This is the tub of a hand-carried steel tool box, 100,000 a year, which holds 15 kg at worst and a block of tools 280 x 105 mm, 60 mm deep. Sizes are from the middle of its underside. The lid lies on its rim at a height of 67.7 mm, and the lid's skirt surrounds that rim with 331.4 x 135.4 mm inside and 21.7 mm corners. At the back the lid turns on a 2 mm wire, 65.1 mm behind the middle and 62.4 mm up; the lid's eight knuckles on it are 19.2 mm wide at 38 mm pitch, and the open lid rests on the rear wall about 58 mm up. A latch plate 20 mm wide is fixed to the front wall between 7.5 and 45.3 mm up, and draws lid and rim together with up to 160 N. The latch has no spring, so the front rim must yield a little. The inside must wipe clean.

A seamless tub wipes clean, and at this volume it pays for draw tools. So it is drawn from 0.8 mm DC01 in two draws, trimmed and restruck, and later powder coated.

- **Draw:** 15 mm corners keep the 67.7 mm depth to 4.5 radii. The foot has 7 mm outside.
- **Wall:** 318 x 122 mm, flat in front for the latch plate. Just above the plate it steps out 1.2 mm, which stiffens it.
- **Rim:** a flange of 329.8 x 133.8 mm, turned down at its edge, clears the skirt by 0.8 mm.
- **Spring:** the front rim falls 0.8 mm from both corners to the middle. The lid then bears near the corners, and both can bend under the latch.
- **Hinge:** seven tabs, 18 mm wide, curl 280 degrees round the wire and grip it. Each has 0.4 mm to the lid's knuckle on either side.

CAD program (FreeCAD, mm):

```python
"""Body."""

from math import copysign, cos, radians, sin, tan
import FreeCAD as App
import Part
from FreeCAD import Vector

SHEET = 0.8  # body and lid
CORNER_X, CORNER_Y = 144, 46
FLOOR_R = 2
WALL_R = 15
BAND_R = 16.2
SKIRT_R = 22.5
FOOT_FILLET, STEP_Z, STEP_H, STEP_FILLET = 7, 47.2, 2.4, 3
SKIRT_Z = 63.5
LEDGE_Z = 68.5
RIM_Z, RIM_R = LEDGE_Z - SHEET, SKIRT_R - SHEET - 0.8  # the ledge lies on the rim, the skirt clears it
RIM_FILLET, RIM_EDGE_Z = 1.6, 65  # the rim's edge is turned down
RIM_DIP, RIM_ROOT_Z = 0.8, 51  # the front rim dips, so that lid and rim spring between the corners under the latch's pull
HINGE_PIN_D = 2
CURL = 280
HINGE_Y, HINGE_Z = CORNER_Y + RIM_R - SHEET - HINGE_PIN_D / 2, SKIRT_Z - HINGE_PIN_D / 2 - 0.1  # the wire goes in under the skirt
KNUCKLES = 7
KNUCKLE_PITCH = 38
BODY_KNUCKLE_W = 18


def side(line, radii, offset):
    """One side of a sheet: its start, the three points of each bend, its end."""
    corners = [Vector(x, y, 0) for x, y in line]
    ways = [(b - a).normalize() for a, b in zip(corners, corners[1:])]
    normals = [Vector(-w.y, w.x, 0) for w in ways]
    points = [corners[0] + normals[0] * offset]
    for i, r in enumerate(radii):
        corner = corners[i + 1]
        turn = copysign(1, ways[i].cross(ways[i + 1]).z)
        setback = r * tan(ways[i].getAngle(ways[i + 1]) / 2)
        start, end = corner - ways[i] * setback, corner + ways[i + 1] * setback
        center = start + normals[i] * (turn * r)
        points += [
            start + normals[i] * offset,
            center + (corner - center).normalize() * (r - turn * offset),
            end + normals[i + 1] * offset,
        ]
    points.append(corners[-1] + normals[-1] * offset)
    return points


def section(outward, line, radii):
    """The section of a sheet about its middle line."""
    corner = Vector(CORNER_X, -CORNER_Y, 0)
    left, right = [
        [corner + outward * p.x + Vector(0, 0, p.y) for p in side(line, radii, offset)]
        for offset in (SHEET / 2, -SHEET / 2)
    ]
    outline = []
    last = right[0]
    for points in (left, right[::-1]):
        outline.append(Part.LineSegment(last, points[0]))
        for i in range(1, len(points) - 1, 3):
            outline.append(Part.LineSegment(points[i - 1], points[i]))
            outline.append(Part.Arc(points[i], points[i + 1], points[i + 2]))
        outline.append(Part.LineSegment(points[-2], points[-1]))
        last = points[-1]
    return Part.Wire([curve.toShape() for curve in outline])


def shell(line, radii):
    """A drawn shell: the section of its wall runs round a flat middle."""
    x, y, r = CORNER_X, CORNER_Y, FLOOR_R
    up = Vector(0, 0, 1)
    middle = Part.Wire([
        Part.makeLine(Vector(x + r, -y, 0), Vector(x + r, y, 0)),
        Part.makeCircle(r, Vector(x, y, 0), up, 0, 90),
        Part.makeLine(Vector(x, y + r, 0), Vector(-x, y + r, 0)),
        Part.makeCircle(r, Vector(-x, y, 0), up, 90, 180),
        Part.makeLine(Vector(-x - r, y, 0), Vector(-x - r, -y, 0)),
        Part.makeCircle(r, Vector(-x, -y, 0), up, 180, 270),
        Part.makeLine(Vector(-x, -y - r, 0), Vector(x, -y - r, 0)),
        Part.makeCircle(r, Vector(x, -y, 0), up, 270, 360),
    ])
    wall = middle.makePipeShell([section(Vector(1, 0, 0), line, radii)], True, False)
    return Part.Face(middle).extrude(Vector(0, 0, SHEET)).fuse(wall)


def body_tub():
    """The body's shell, whose front rim falls from both corners to the middle."""
    h = SHEET / 2
    rim_line = [(BAND_R - h, RIM_Z - h), (RIM_R - h, RIM_Z - h), (RIM_R - h, RIM_EDGE_Z)]
    rim_radii = [RIM_FILLET + h, RIM_FILLET + h]
    body_line = [(FLOOR_R, h), (WALL_R - h, h), (WALL_R - h, STEP_Z - STEP_H / 2),
                 (BAND_R - h, STEP_Z + STEP_H / 2)] + rim_line
    tub = shell(body_line, [FOOT_FILLET - h, STEP_FILLET, STEP_FILLET] + rim_radii)
    tub = tub.cut(
        Part.makeBox(2 * CORNER_X, 2 * RIM_R, RIM_Z,
                     Vector(-CORNER_X, -CORNER_Y - 2 * RIM_R, RIM_ROOT_Z + RIM_DIP))
    )
    profile = section(Vector(0, -1, 0), [(BAND_R - h, RIM_ROOT_Z)] + rim_line, rim_radii)
    rim = Part.Face(profile).extrude(Vector(-CORNER_X, 0, -RIM_DIP))
    return tub.fuse(rim).fuse(rim.mirror(Vector(0, 0, 0), Vector(1, 0, 0)))


def body_knuckles():
    """A row of tabs along the hinge."""
    inner, outer = HINGE_PIN_D / 2, HINGE_PIN_D / 2 + SHEET
    x = -BODY_KNUCKLE_W / 2

    def curl(r, angle):
        return Vector(x, HINGE_Y + r * cos(radians(angle)), HINGE_Z + r * sin(radians(angle)))

    outer_top = Vector(x, HINGE_Y + outer, RIM_EDGE_Z)
    inner_top = Vector(x, HINGE_Y + inner, RIM_EDGE_Z)
    outline = [
        Part.LineSegment(outer_top, curl(outer, 0)),
        Part.Arc(curl(outer, 0), curl(outer, -CURL / 2), curl(outer, -CURL)),
        Part.LineSegment(curl(outer, -CURL), curl(inner, -CURL)),
        Part.Arc(curl(inner, -CURL), curl(inner, -CURL / 2), curl(inner, 0)),
        Part.LineSegment(curl(inner, 0), inner_top),
        Part.LineSegment(inner_top, outer_top),
    ]
    profile = Part.Wire([curve.toShape() for curve in outline])
    knuckle = Part.Face(profile).extrude(Vector(BODY_KNUCKLE_W, 0, 0))
    return [
        knuckle.translated(Vector((i - (KNUCKLES - 1) / 2) * KNUCKLE_PITCH, 0, 0))
        for i in range(KNUCKLES)
    ]


result = body_tub().fuse(body_knuckles()).removeSplitter()
Part.show(result)
```
